Wall between cabinet air (front) and outdoor air (rear) in a door-mounted cooler. Datum: x from the middle, y back from the front face, z up from the underside; mm.

- Joins the case sides at x ±252.8, a shelf flange with rear face y 96 up to z 391.8, and the roof's underside at z 1165.8
- A fan 250 across, centred at x -107, z 1018, needs 136.2 clear behind the cover, whose inner face is y 1.2
- Evaporator frame reaches y 88; its rails reach y 106 from z 514 to 719
- Condenser fins start at y 182.5; 1050 m³/h rises to them from below
- M4 studs (x, z): (-207 and -7, 918 and 1118), (100 and 212, 982 and 1116), (81 and 201, 827), (234, 925, 1040 and 1095)
- Glands: M16 at (236, 1005); M12 at (236, 960), (124, 785), (86, 785)
- Carries a 2.6 kg fan at 2500 rpm; two separate ribs behind the fan stiffen the wall
- Airtight, damp behind; 2,000 a year

The fan fixes the upper wall at y 137.4 and the shelf fixes the foot at y 96. I join the two with a slope from z 400 to 720, about 7° from upright. Rising outdoor air then has 85 mm in front of the condenser where it enters, not the 44 mm that a straight wall would leave. The slope also passes the evaporator's rails.

A single 1.2 mm galvanised sheet, laser cut and bent, makes the whole wall without a cross seam that could leak. It is powder coated with the case.

Each side edge has three flanges of 18 mm for spot welds, one for each flat. They stop short of the cross bends, since a flange can't follow a bend, and those gaps must be sealed afterwards. The top edge turns back 18 mm under the roof.

Stud holes are 4 mm, for press-in M4 studs. Gland holes are 16.3 and 12.3 mm.

CAD program (CadQuery, mm):

```python
"""Partition. It leans back, so that each air stream has most room where it enters its coil."""

from math import atan2, hypot, sqrt, tan
import cadquery as cq

RIGHT = (1, 0, 0)
SHEET = 1.2  # every bend has an inside radius of one thickness
FOLD = 2 * SHEET
WELD_FLANGE = 18
STUD_HOLE = 4
WIDTH = 508
HEIGHT = 1167
HALF = WIDTH / 2
INNER = HALF - SHEET
INNER_FAN = (-107, 1018)
POST_PITCH = 200
FAN_ROOM = SHEET + 135  # from the wall to the cover
POST_SPOTS = [(i * POST_PITCH / 2, j * POST_PITCH / 2) for i in (-1, 1) for j in (-1, 1)]
SHELF_Z = 375
SHELF_BACK = 96
PARTITION_Y, SLOPE_Z = SHEET + FAN_ROOM, (400, 720)
SLOPE_RUN, SLOPE_RISE = PARTITION_Y - SHELF_BACK, SLOPE_Z[1] - SLOPE_Z[0]
SLOPE = hypot(SLOPE_RUN, SLOPE_RISE)
GLAND_HOLE = 16.3
SMALL_GLAND_HOLE = 12.3
COMPRESSOR_GLAND = (236, 1005)
SMALL_GLANDS = [(236, 960), (124, 785), (86, 785)]
CONTROL_Z = 1049
PLATE_POSTS = [(x, CONTROL_Z + s * 67) for x in (100, 212) for s in (-1, 1)]
TRAY_X = (60, 222)
TRAY_MIDDLE = sum(TRAY_X) / 2
TRAY_STUDS = [(TRAY_MIDDLE + s * 60, 827) for s in (-1, 1)]
EARTHS = {"supply": (234, 1095), "compressor": (234, 1040), "outer fan": (234, 925)}

PARTITION_STUDS = [(INNER_FAN[0] + x, INNER_FAN[1] + z) for x, z in POST_SPOTS] + PLATE_POSTS + TRAY_STUDS

low, high, flat = SHELF_BACK + SHEET / 2, PARTITION_Y + SHEET / 2, INNER - FOLD


def flange(origin, along, span):
    """A square bend and its leg at the right edge of the sheet.
    origin: on the middle of the sheet; along: the direction of the edge; span: where the leg starts and ends along it."""
    leg, diagonal = WELD_FLANGE - FOLD, sqrt(0.5)
    return (
        cq.Workplane(cq.Plane(origin, RIGHT, along))
        .workplane(offset=span[0])
        .center(flat, FOLD - SHEET / 2)
        .moveTo(0, -FOLD)
        .threePointArc((FOLD * diagonal, -FOLD * diagonal), (FOLD, 0))
        .lineTo(FOLD, leg)
        .lineTo(SHEET, leg)
        .lineTo(SHEET, 0)
        .threePointArc((SHEET * diagonal, -SHEET * diagonal), (0, -SHEET))
        .close()
        .extrude(span[1] - span[0])
    )


def pierce(points, d):
    """Round holes through the upright wall, as a tool to cut with."""
    return cq.Workplane("XZ", origin=(0, PARTITION_Y + SHEET, 0)).pushPoints(points).circle(d / 2).extrude(SHEET)


def at(corners):
    """Picks the edges across the sheet that run through these corners of its section."""
    return lambda e: any((e.Center() - cq.Vector(0, y, z)).Length < 0.01 for y, z in corners)


# The section of the bent sheet, with sharp corners: up the front, then down the back
mitre = SHEET / 2 * tan(atan2(SLOPE_RUN, SLOPE_RISE) / 2)
top = HEIGHT - SHEET
front = [
    (SHELF_BACK, SHELF_Z),
    (SHELF_BACK, SLOPE_Z[0] + mitre),
    (PARTITION_Y, SLOPE_Z[1] + mitre),
    (PARTITION_Y, top),
    (PARTITION_Y + WELD_FLANGE, top),
]
back = [
    (SHELF_BACK + SHEET, SHELF_Z),
    (SHELF_BACK + SHEET, SLOPE_Z[0] - mitre),
    (PARTITION_Y + SHEET, SLOPE_Z[1] - mitre),
    (PARTITION_Y + SHEET, top - SHEET),
    (PARTITION_Y + WELD_FLANGE, top - SHEET),
]
part = cq.Workplane("YZ").polyline(front + back[::-1]).close().extrude(flat, both=True)
part = part.edges().filter(at([front[1], back[2], front[3]])).fillet(FOLD)
part = part.edges().filter(at([back[1], front[2], back[3]])).fillet(SHEET)

for leg in (
    flange((0, low, 0), (0, 0, 1), (SHELF_Z, SLOPE_Z[0] - FOLD)),
    flange((0, low, SLOPE_Z[0]), (0, SLOPE_RUN, SLOPE_RISE), (FOLD, SLOPE - FOLD)),
    flange((0, high, 0), (0, 0, 1), (SLOPE_Z[1] + FOLD, HEIGHT - WELD_FLANGE - 1)),
):
    part = part.union(leg).union(leg.mirror("YZ"))

part = part.cut(pierce(PARTITION_STUDS + list(EARTHS.values()), STUD_HOLE))
part = part.cut(pierce([COMPRESSOR_GLAND], GLAND_HOLE))
part = part.cut(pierce(SMALL_GLANDS, SMALL_GLAND_HOLE))

result = part
```
